This part closes the rear of a servo motor, carries its rear bearing and is the seat of its brake. Measure z rearward from the motor housing's rear face.

- Housing: 100 mm outside, bore 85.2 mm, four M4 threads on a 92.5 mm circle.
- Bearing: 20 x 42 x 12, front face at z −5, with a 0.5 mm shim behind it.
- Brake: its seat is at z 26, with three M4 screws on a 72 mm circle. It holds 6 N m, and its friction disc, 62 mm across, rubs directly on that seat.
- A brake cover, bore 100 mm, slides over this part from z 14 rearward and takes its centre from it.
- Fifty are wanted each year.

Because the brake's lining rubs on the rear face, that face has to be steel; aluminium would score. C45 bar is turned.

A spigot of 85.16 mm, 5 mm long, centres the part in the housing. The bearing's seat opens from the front and is 12.5 deep, for bearing and shim, against a shoulder with a 38 mm hole. The rim is 99.98 mm, so the cover slides on with hardly any play.

The four housing screws may not stand up into the brake, so their heads sink 9 mm, which leaves 17 mm under them. So near the edge, the 10 mm counterbores break out through the rim by 1.25 mm. The cover's skirt starts at z 14, ahead of their floor at z 17, and closes the gaps. Their inner edges stay 10 mm clear of the friction disc. The brake's threads are blind, 8.5 mm deep, so no dust gets through them to the motor.

The model, in CadQuery:

```python
"""Large motor shield. Steel, since the brake's disc rubs on its back.
Here z = 0 is the motor's front flange face, so the housing's rear face, the brief's z 0, lies at z = 150."""

import cadquery as cq

PITCH = 0.7  # M4
TAP_DRILL = 3.3
CLEAR = 4.5
SINK = 10
FIT = 0.04
PILOT = 0.02
LEAD_IN = 0.5
END_SHIM = 0.5  # behind the motor's rear bearing, picked to leave 0.05 of end play
SHIELD_SPIGOT = 5

od, length = 100, 150
stator = 85
line = 0.1  # epoxy round a stator
seat, width = 42 - 0.015, 12  # 6004; housings are N7
bolt = 4
shield_pcd, shield_screw = 92.5, 25
brake_pcd = 72

brake_at = length + 26
rear_bearing = length - 5
shield_floor = length + shield_screw - 2 * bolt
bore = stator + 2 * line
front, shoulder = length - SHIELD_SPIGOT, rear_bearing + width + END_SHIM

# radii of the half section
spigot_r = (bore - FIT) / 2
outer_r = (od - PILOT) / 2
seat_r = seat / 2
inner_r = seat_r - 2

# half section, with a lead-in chamfer on each square outside corner
shield = (
    cq.Workplane("XZ")
    .polyline([
        (spigot_r - LEAD_IN, front),
        (spigot_r, front + LEAD_IN),
        (spigot_r, length),
        (outer_r - LEAD_IN, length),
        (outer_r, length + LEAD_IN),
        (outer_r, brake_at - LEAD_IN),
        (outer_r - LEAD_IN, brake_at),
        (inner_r + LEAD_IN, brake_at),
        (inner_r, brake_at - LEAD_IN),
        (inner_r, shoulder + LEAD_IN),
        (inner_r + LEAD_IN, shoulder),
        (seat_r, shoulder),
        (seat_r, front + LEAD_IN),
        (seat_r + LEAD_IN, front),
    ])
    .close()
    .revolve(360, (0, 0), (0, 1))
)

# the brake cover's skirt shuts these
shield = (
    shield.faces(">Z").workplane()
    .polarArray(shield_pcd / 2, 45, 360, 4)
    .cboreHole(CLEAR, SINK, brake_at - shield_floor)
)

# threads for the brake's bolts; a blind hole is drilled three pitches further
thread = 2 * bolt + 0.5
shield = (
    shield.faces(">Z").workplane()
    .polarArray(brake_pcd / 2, 60, 360, 3)
    .cboreHole(TAP_DRILL, bolt, thread, thread + 3 * PITCH)
)

result = shield
```
